Magazines and remote controls, 5 kg in all, rest on this shelf inside a side table, and its upper face must be free of holes that catch dirt. Two side panels stand 175 mm apart and two end panels 420 mm apart. Measured from the front end panel's inner face, each side has cam bolts at 43 and 377, with heads 20 mm out from its face for 12 mm cams, and 6 mm dowels that stand out 20 mm at 75 and 345. All lie 7.5 mm below the shelf's upper face. A screwdriver can reach the shelf from above, through the open bin, and from below, through a book cubby. The room is dry, and the yearly need is 2,000.

The upper face must stay closed, so the cams are turned from below. All four bores therefore open downward.

Their depth sets the thickness. A bore of 11.5 mm in 15 mm plywood leaves 3.5 mm, while the load hardly counts: 50 N at mid-span bends the full section to about 0.14 MPa.

The panel is 175 x 419 mm, 0.5 mm short at each end. If it were tight there, it could hold the end panels off their seats. It has no edge strips, since neighbours hide all four edges.

The 12 mm cam bores lie 20 mm from the side edges and meet 7 mm bolt holes. Four dowel holes, 6 x 22 mm, carry the magazines' weight at about 12 N each. Routing, horizontal boring and lacquer finish it.

CAD program (OpenSCAD, mm):

```openscad
// Bin floor, drawn upside down: its upper face lies on z = 0. y runs from the front end panel's inner face.

$fn = 96;

LENGTH = 450;
WIDTH = 205;
BOARD = 15;
INNER = WIDTH - 2 * BOARD;
FLOOR_GAP = 0.5; // between a floor and an end panel
RAIL_H = 10;
CAM_BORE = 12;
CAM_EDGE = 20;
CAM_INSET = 43;
CAM_DEPTH = 11.5;
BOLT_HOLE = 7;
DOWEL_D = 6;
DOWEL_L = 30;
DOWEL_IN_RAIL = RAIL_H - 1; // in a rail elsewhere on the table, where the same dowel stands out 21
DOWEL_STEP = 32; // from each cam toward the middle of its joint
EDGE_DEPTH = DOWEL_L - DOWEL_IN_RAIL + 1;
BOTH = [-1, 1];
EPS = 0.01;

// The places of the dowels along a joint, one beside each cam.
function dowels_beside(cams, middle) =
    [for (s = cams) s < middle ? s + DOWEL_STEP : s - DOWEL_STEP];

// A hole into the edge on the given hand, at s along the joint.
module edge_hole(hand, s, d, depth) {
    translate([hand * (INNER / 2 + EPS), s, BOARD / 2])
        rotate([0, -hand * 90, 0])
            cylinder(d = d, h = depth + EPS);
}

// Cuts the cam bores, and the edge holes for bolts and dowels, into its children.
module bore_joint(cams, dowels) {
    difference() {
        children();

        for (hand = BOTH) {
            for (s = cams) {
                translate([hand * (INNER / 2 - CAM_EDGE), s, BOARD - CAM_DEPTH])
                    cylinder(d = CAM_BORE, h = CAM_DEPTH + EPS);
                edge_hole(hand, s, BOLT_HOLE, CAM_EDGE);
            }
            for (s = dowels)
                edge_hole(hand, s, DOWEL_D, EDGE_DEPTH);
        }
    }
}

length = LENGTH - 2 * BOARD;
cams = [CAM_INSET, length - CAM_INSET];

module panel() {
    translate([-INNER / 2, FLOOR_GAP, 0])
        cube([INNER, length - 2 * FLOOR_GAP, BOARD]);
}

bore_joint(cams, dowels_beside(cams, length / 2))
    panel();
```
